The tailwheel's leg is a 4 mm steel wire that turns with the rudder, 25° each way. We need the bearing that holds it under the tail. Take the steering axis as x = 0, forward positive, and the upper face of the collar on the leg as z = 0, in mm.

- The tiller's underside is at z 33.6. It turns with the leg.
- The belly's underside ends at x 7, z 7.7, and falls forward at 3.8°. Above it stands a spruce post with pilot holes for two 2.9 mm screws, on the centreline at x 14 and 25, square to the belly.
- Behind x 7, the space up to the tiller is free.

The wheel trails 30 mm behind the axis and pushes up with 80 N in a hard landing. Grit and grass are certain, and nobody will oil it. 100 a year.

No oil and plenty of grit point to a plastic that runs dry on steel, so I use acetal. The shape is an angle with one constant profile, laser-cut from 12 mm sheet, then drilled.

The trailing wheel tries to tilt the leg: 80 N × 30 mm = 2.4 N m. A long bore keeps the pressure low, so the upright uses the whole height between collar and tiller less 0.4 mm of float, 33.2 mm. The couple is then about 108 N at each end, or 1.6 MPa on average and twice that at the very ends. The bore is 4.1 mm, with about 4 mm of wall behind and beside it.

The foot is 6 mm thick and reaches 31 mm ahead of the axis, its top sloped to lie flat on the belly. The wheel's push presses it upward but also levers it about the belly's rear edge. That pulls on the front screw with about 143 N, so the foot reaches far enough forward to use both pilot holes.

CAD program (build123d, mm):

```python
"""Tailwheel bearing. An angle: its foot is screwed under the tail post, and its long bore stands in the post's notch, on the rudder's hinge line. The origin is on that line at the bore's lower end, 0.1 above the collar's upper face"""

import math
from build123d import *

GLUE = 0.1  # here the play of the turning leg in its bore; nothing is glued
SEAM = 0.5  # here the gap between the tiller and the rudder's foot
NOSE_X = 218
TAIL_X = -1165
BELLY = [(TAIL_X, 320), (-50, 246, 500), (NOSE_X, 268)]
STERN_NOTCH = 6
HINGE_GAP = 1
RUDDER_X = TAIL_X - HINGE_GAP
RUDDER_Z = 352
END_FLOAT = 0.3
TAIL_WIRE_D = 4
BEARING_Z, BEARING_W, BEARING_T, BEARING_SCREW_X = 312, 12, 6, (-1141, -1152)
TILLER_T = 6
UP = (Align.CENTER, Align.CENTER, Align.MIN)
DOWN = (Align.CENTER, Align.CENTER, Align.MAX)
FLIP = Rot(180, 0, 0)


def course(corners, inset=0.0, aft=None):
    """A line that turns left at its corners (x, y, radius), moved inward by inset: its start, three points of each arc, its end."""
    points = [Vector(*corner[:2]) for corner in corners]
    ways = [(b - a).normalized() for a, b in zip(points, points[1:])]
    inward = [Vector(-way.Y, way.X) for way in ways]
    arcs = []
    for k, (_, _, radius) in enumerate(corners[1:-1]):
        lead = radius * math.tan(math.radians(ways[k].get_angle(ways[k + 1])) / 2)
        centre = points[k + 1] - ways[k] * lead + inward[k] * radius
        arcs.append([centre - n * (radius - inset) for n in (inward[k], (inward[k] + inward[k + 1]).normalized(), inward[k + 1])])
    ends = []
    for k in (0, -1):
        moved = points[k] + inward[k] * inset
        ends.append(moved + ways[k] * (((points[k].X if aft is None else aft) - moved.X) / ways[k].X))
    return ends[0], arcs, ends[1]


def height(corners, x, inset=0.0):
    """Where such a line passes x."""
    start, arcs, end = course(corners, inset)
    for (a, m, b), corner in zip(arcs, corners[1:]):
        if min(a.X, b.X) <= x <= max(a.X, b.X):
            radius = corner[2] - inset
            centre = m + ((a + b) / 2 - m).normalized() * radius
            return centre.Y + math.copysign(math.sqrt(radius**2 - (x - centre.X) ** 2), m.Y - centre.Y)
    flats = list(zip([start] + [arc[2] for arc in arcs], [arc[0] for arc in arcs] + [end]))
    a, b = min(flats, key=lambda flat: abs(x - flat[0].X) + abs(x - flat[1].X) - abs(flat[0].X - flat[1].X))
    return a.Y + (b.Y - a.Y) * (x - a.X) / (b.X - a.X)


def slope(corners, x):
    return math.degrees(math.atan2(height(corners, x + 0.1) - height(corners, x - 0.1), 0.2))


def station(corners, x, y=0):
    """A place on a line in the side view, with z square to the line and upward."""
    return Location((x, y, height(corners, x)), (0, -slope(corners, x), 0))


def strip(corners, length):
    """A piece of constant profile along y, centred on y = 0."""
    with BuildPart() as piece:
        with BuildSketch(Plane.XZ):
            Polygon(*corners, align=None)
        extrude(amount=length / 2, both=True)
    return piece.part


BEARING_SCREWS = [station(BELLY, x) * FLIP * Pos(0, 0, BEARING_T) for x in BEARING_SCREW_X]
TILLER = Pos(RUDDER_X, 0, RUDDER_Z - SEAM - TILLER_T)


def drilled(part, holes):
    with BuildPart() as piece:
        add(part)
        for place, diameter, depth in holes:
            with Locations(place * Pos(0, 0, -depth)):
                Cylinder(diameter / 2, depth + 0.5, align=UP, mode=Mode.SUBTRACT)
                Cone(0, diameter / 2, 0.3 * diameter, align=DOWN, mode=Mode.SUBTRACT)
    return piece.part


BEARING_AT = Pos(RUDDER_X, 0, BEARING_Z)
BEARING_TOP = TILLER.position.Z - END_FLOAT
BEARING_HOLES = [(FLIP, TAIL_WIRE_D + GLUE, BEARING_TOP - BEARING_Z + 1), *((BEARING_AT.inverse() * screw, 3, BEARING_T + 1) for screw in BEARING_SCREWS)]

front, notch, rear = BEARING_SCREW_X[0] + 6, TAIL_X + STERN_NOTCH, RUDDER_X - 6
corners = [(x, height(BELLY, x, inset)) for x, inset in ((notch, 0), (front, 0), (front, -BEARING_T), (RUDDER_X + 6, -BEARING_T))]
corners += [(RUDDER_X + 6, BEARING_Z), (rear, BEARING_Z), (rear, BEARING_TOP), (notch, BEARING_TOP)]

result = drilled(strip([(x - RUDDER_X, z - BEARING_Z) for x, z in corners], BEARING_W), BEARING_HOLES)
```
